One long side of a robot's welded shell, with two wheels and a control panel. Heights are above the floor, x from the robot's middle.

- It joins rounded end walls at x = ±336 and a roof whose underside is at 274 mm. Floor clearance at least 30 mm.
- Wheels: 203 mm in diameter, axles at x = ±222 and 101.5 mm up. The rear one moves 8 mm up and down. Wheels come out sideways for service.
- A 3 mm wheel housing is welded behind each wheel opening.
- Control panel: a plate 212 mm wide, from 40 to 223 mm up, with M4 screws at x = ±98, 52 and 212 mm up. Its buttons reach 26 mm inward. Their 24 mm nuts are centred 203 mm up, at x up to ±52.5.
- People brush past the wheel openings, so their edges must be smooth.
- 60 a year.

The wheel openings take most of this side's length. Beside each one only 7 mm remains toward the end wall, so thin sheet would be floppy before welding. I use 8 mm plate of 5052, laser-cut.

The thickness pays twice more. The router can round the outer lips to a 6 mm radius, and the panel's M4 screws get 6 mm of thread without nuts.

Each arch has a radius of 107 mm centred 115 mm up, with straight sides down to the lower edge. It clears the wheel by 5.5 mm fore and aft and by 19 mm on top, so the rear wheel keeps 11 mm when it rises. The wheel passes out sideways.

The panel's opening is 182 mm wide, from 46 to 218 mm up. It clears the button nuts by 3 mm at the top and leaves an 11 mm sill that ties the two middle posts together.

The part in build123d (millimetres):

```python
"""Shell side. x runs along the robot from its middle, y up from the floor (heights are named Z), z outward from the inner face."""

from build123d import *

LENGTH = 744
CORNER_R = 36
SKIRT_Z = 35
LEDGE_Z = 279
LEDGE_T = 5
EAVES_Z = LEDGE_Z - LEDGE_T
SIDE_T = 8
ARCH_R, ARCH_Z, LIP_R = 107, 115, 6
HATCH_W, HATCH_Z0, HATCH_Z1 = 182, 46, 218  # opening behind the control panel
DOOR_SCREWS = [(x, z) for x in (-98, 98) for z in (52, 212)]
WHEEL_X = 222
ON_LINE = (Align.CENTER, Align.MIN)
SUB = Mode.SUBTRACT


def holes(places, d):
    with Locations(*places):
        Hole(d / 2)


hatch_z0 = HATCH_Z0

with BuildPart() as side:
    with BuildSketch():
        with Locations((0, SKIRT_Z)):
            Rectangle(LENGTH - 2 * CORNER_R, EAVES_Z - SKIRT_Z, align=ON_LINE)
        with Locations((-WHEEL_X, 0), (WHEEL_X, 0)):
            SlotCenterToCenter(2 * ARCH_Z, 2 * ARCH_R, rotation=90, mode=SUB)
    extrude(amount=SIDE_T)
    fillet([e for e in side.edges().group_by(Axis.Z)[-1] if abs(abs(e.center().X) - WHEEL_X) < ARCH_R + 1 and SKIRT_Z + 1 < e.center().Y < EAVES_Z - 1], LIP_R)
    with BuildSketch():
        with Locations((0, hatch_z0)):
            RectangleRounded(HATCH_W, HATCH_Z1 - hatch_z0, 5, align=ON_LINE)
    extrude(amount=SIDE_T, mode=SUB)
    holes(DOOR_SCREWS, 4)

result = side.part
```
